- Middle body of a flat servo motor: holds the stator, takes its heat and 3.82 N m, and joins two end brackets. Datum: front joint face, x toward the cables.
- Brackets: joint faces 52 mm apart; spigots 4 mm long, 72.96 mm across in front and 73.96 behind, each with a 1.5 mm O-ring at its root.
- Stator: 74.1 mm across, from 10 to 43 mm behind the datum. Ahead of it lie 1.5 mm of sheets, 71.2 mm across, with a 3.3 mm wide notch down to radius 34.3, opposite the cable side, for clocking.
- Four M4 screws run through at (35.5, -20.5) and quarter turns. Four M3 tips enter 1 mm from behind at (35.5, 20.5) and quarter turns.
- Outside: 80 mm square. M6 screws with 10 mm heads pass the corners lengthwise, on a 90 mm circle.
- Hosed down; runs at up to 80 °C.
- 20,000 a year.

Everything along the body except the bores has one section, so I extrude it in 6063-T6, saw it and bore it in one chucking. The die gives the corner channels, eight 4.5 mm screw holes and a clocking rib.

The channel walls leave an M6 head 1.0 mm of room and keep 2.0 mm of metal to the 74 mm bore. At mid-side the wall is 3 mm.

The stator is shrunk in with 0.1 mm of interference. Aluminium outgrows steel by 0.05 mm at 80 °C, so about half is left: some 2.5 MPa on 7,700 mm², which at a friction of 0.15 holds about 100 N m.

Between the 73 and 74 mm bores a shoulder of 71.8 mm stays as extruded, 5.7 mm long, and stops the stator. The 3 mm wide rib survives only there, reaching in to radius 34.6. Lead-ins of 0.4 mm help the O-rings in.

The part in CadQuery (millimetres):

```python
"""Frame. Its front face is z = 0. The stator stops on the shoulder between the two bores."""

import cadquery as cq

SQUARE = 80
CHANNEL_AT = 25.5  # from the axis to each wall of a corner channel
CHANNEL_R = 7
LOBE_R = 2.2
SCREW_OUT, SCREW_ASIDE = 35.5, 20.5  # tie screws and cover screws, one in each lobe
FRAME_FRONT, FRAME_REAR = -11.5, -63.5
FRAME_L = FRAME_FRONT - FRAME_REAR
FRONT_BORE, STATOR_BORE, SHOULDER_BORE = 73, 74, 71.8  # the shoulder between the two seats stays as extruded
FRAME_KEY_ANGLE = 180
FRAME_KEY_R = 34.6
FRAME_KEY_W = 3
FRAME_KEY_CORNER_R = 0.6
SPIGOT_L = 4
REGISTER_L = SPIGOT_L + 0.3  # the bore that takes a spigot
LEAD_IN = 0.4
TIE_HOLE = 4.5
STACK_FRONT = -21.5


def pinwheel(x, y):
    return [(x, y), (-y, x), (-x, -y), (y, -x)]


TIES = pinwheel(SCREW_OUT, -SCREW_ASIDE)
COVER_SCREWS = pinwheel(SCREW_OUT, SCREW_ASIDE)


def housing(length):
    """The square with its four bolt channels."""
    channels = (
        cq.Workplane("XY")
        .rarray(SQUARE, SQUARE, 2, 2)
        .rect(SQUARE - 2 * CHANNEL_AT, SQUARE - 2 * CHANNEL_AT)
        .extrude(-length)
        .edges("|Z")
        .fillet(CHANNEL_R)
    )
    return (
        cq.Workplane("XY")
        .rect(SQUARE, SQUARE)
        .extrude(-length)
        .cut(channels)
        .edges("|Z")
        .filter(lambda e: max(abs(e.Center().x), abs(e.Center().y)) > SQUARE / 2 - 0.01)
        .fillet(LOBE_R)
    )


def frame_key(length):
    """The rib that clocks the stator, on +X."""
    return (
        cq.Workplane("XY")
        .center(FRAME_KEY_R + FRAME_KEY_W / 2, 0)
        .rect(FRAME_KEY_W, FRAME_KEY_W)
        .extrude(-length)
        .edges("|Z")
        .fillet(FRAME_KEY_CORNER_R)
    )


front, rear, inside, step = FRONT_BORE / 2, STATOR_BORE / 2, FRAME_KEY_R - 1, STACK_FRONT - FRAME_FRONT

shoulder_bore = cq.Workplane("XY").circle(SHOULDER_BORE / 2).extrude(-FRAME_L)
screw_holes = cq.Workplane("XY").pushPoints(TIES + COVER_SCREWS).circle(TIE_HOLE / 2).extrude(-FRAME_L)
seats = (
    cq.Workplane("XZ")
    .polyline([
        (0, 0), (front + LEAD_IN, 0), (front, -LEAD_IN), (front, -REGISTER_L), (inside, -REGISTER_L), (inside, step), (rear, step),
        (rear, LEAD_IN - FRAME_L), (rear + LEAD_IN, -FRAME_L), (0, -FRAME_L),
    ])
    .close()
    .revolve(360, (0, 0, 0), (0, 1, 0))
)

result = (
    housing(FRAME_L)
    .cut(shoulder_bore)
    .union(frame_key(FRAME_L).rotate((0, 0, 0), (0, 0, 1), FRAME_KEY_ANGLE))
    .cut(screw_holes)
    .cut(seats)
)
```
